The undriven wheel of a rail-bound crane turns with its shaft between two bearings.

All distances are from the wheel's middle.

- The wheel's hub is 40 mm wide and has a 55 mm bore. It must never work loose.
- Two spherical roller bearings, 50 x 90 x 23 mm, begin 50 mm out on each side. Their inner rings turn with the shaft and measure 70 mm outside.
- A 0.4 mm sealing disc lies against the inner face of each bearing.
- On one side, a loose spacer of 62 mm outside diameter fills the room between hub and disc.
- Closed covers begin 76 mm out.
- Load: 8 kN on the wheel while running, and 50 kN once in a buffer stop. No drive torque.
- 40 a year.

The wheel slides on from one end, so the shaft has a single collar and steps down from it. It is turned from C45, and its seats are ground.

The collar is 62 mm in diameter and runs from 20 to 49.6 mm on one side. One face locates the hub, and the other locates the disc and the bearing. The wheel's seat is 0.08 mm over its 55 mm bore, a press fit that needs no key since no torque passes. The seat ends 0.5 mm short of the hub's face, so the spacer bears on the hub and not on the shaft. Both journals are 0.02 mm over 50 mm, for rings that turn.

No grinding wheel can leave a sharp corner where the collar meets the wheel's seat and the journal. The radius that it does leave would hold the disc off the collar, since the disc's 50.2 mm bore clears the journal by only 0.09 mm. So each of these two seats has a relief groove at the collar, 2.5 mm wide and 0.3 mm deep. Over the groove the disc can drop by 0.39 mm, so the groove also runs 0.3 mm into the collar's face. Its own corner radius, 0.2 mm, then lies behind that face, where the disc can't meet it. The wheel keeps 36 mm of press fit.

The shaft is 146 mm long. It ends flush with the bearings, 3 mm from the covers. At the hub's edge the buffer stop gives 25 kN x 41.5 mm, about 85 MPa in the 50 mm section. Running loads stay under 15 MPa. The groove in the wheel's seat leaves 54.5 mm, with 65 MPa in the stop and 10.5 MPa running. Its corner may raise these fourfold, to 260 and 42 MPa. The step to 50 mm at the seat's other end bears more, and is drawn sharp. It needs a radius of 0.4 mm, which ends short of the spacer and may raise its 85 and 13.5 MPa threefold, to 255 and 41 MPa. In the stop, both corners stay under the 305 MPa at which normalised C45 yields. Running, the bending reverses with each turn, and both stay far under the 230 MPa or so that this steel bears without end.

The model, in OpenSCAD:

```openscad
// Idler shaft.

$fn = 96;

WHEEL_SEAT = 55;
WHEEL_WEB = 40;
WHEEL_GRIP = 0.08;
SHIELD_T = 0.4;
JOURNAL = 50;
BEARING_W = 23;
RING_GRIP = 0.02;  // a bearing's turning ring sits so much tight
CHEEK_IN = 50;
RELIEF_W = 2.5;  // grooves at the collar, into which the grinding wheel runs out
RELIEF_DEEP = 0.3;  // under the seat, and into the collar's face
RELIEF_R = 0.2;

journal = (JOURNAL + RING_GRIP) / 2;
end = CHEEK_IN + BEARING_W;

function unit(v) = v / norm(v);

// The arc of radius r that rounds corner p between its neighbours a and b.
function arc(a, p, b, r, steps = 12) =
    let (u = unit(a - p), v = unit(b - p),
         angle = acos(u * v),
         centre = p + unit(u + v) * r / sin(angle / 2),
         from = p + u * r / tan(angle / 2) - centre,
         start = atan2(from[1], from[0]),
         turn = sign(u[1] * v[0] - u[0] * v[1]) * (180 - angle))
    [for (i = [0:steps]) centre + r * [cos(start + turn * i / steps), sin(start + turn * i / steps)]];

// A profile from its corners; a third number rounds that corner.
module outline(corners) {
    n = len(corners);
    polygon([for (i = [0:n - 1])
        let (c = corners[i])
        each len(c) == 3
            ? arc(corners[(i + n - 1) % n], [c[0], c[1]], corners[(i + 1) % n], c[2])
            : [c]]);
}

// Revolves corners [radius, z] about z.
module spin(profile) {
    rotate_extrude() outline(profile);
}

// Turns the shaft from the journal beside the collar to the wheel's seat; tail is the rest of its profile.
module axle(tail) {
    seat = (WHEEL_SEAT + WHEEL_GRIP) / 2;
    web = WHEEL_WEB / 2;
    collar = CHEEK_IN - SHIELD_T;
    spin(concat([
        [0, -end], [journal - 1, -end], [journal, 1 - end],
        [journal, -collar - RELIEF_W],
        [journal - RELIEF_DEEP, 1 - collar - RELIEF_W],
        [journal - RELIEF_DEEP, RELIEF_DEEP - collar, RELIEF_R],
        [journal + 1, -collar],
        [31, -collar], [31, -web],
        [seat + 1, -web],
        [seat - RELIEF_DEEP, -web - RELIEF_DEEP, RELIEF_R],
        [seat - RELIEF_DEEP, RELIEF_W - 1 - web],
        [seat, RELIEF_W - web],
        [seat, web - 1.5], [seat - 1, web - 0.5], [journal, web - 0.5]
    ], tail));
}

axle([[journal, end - 1], [journal - 1, end], [0, end]]);
```
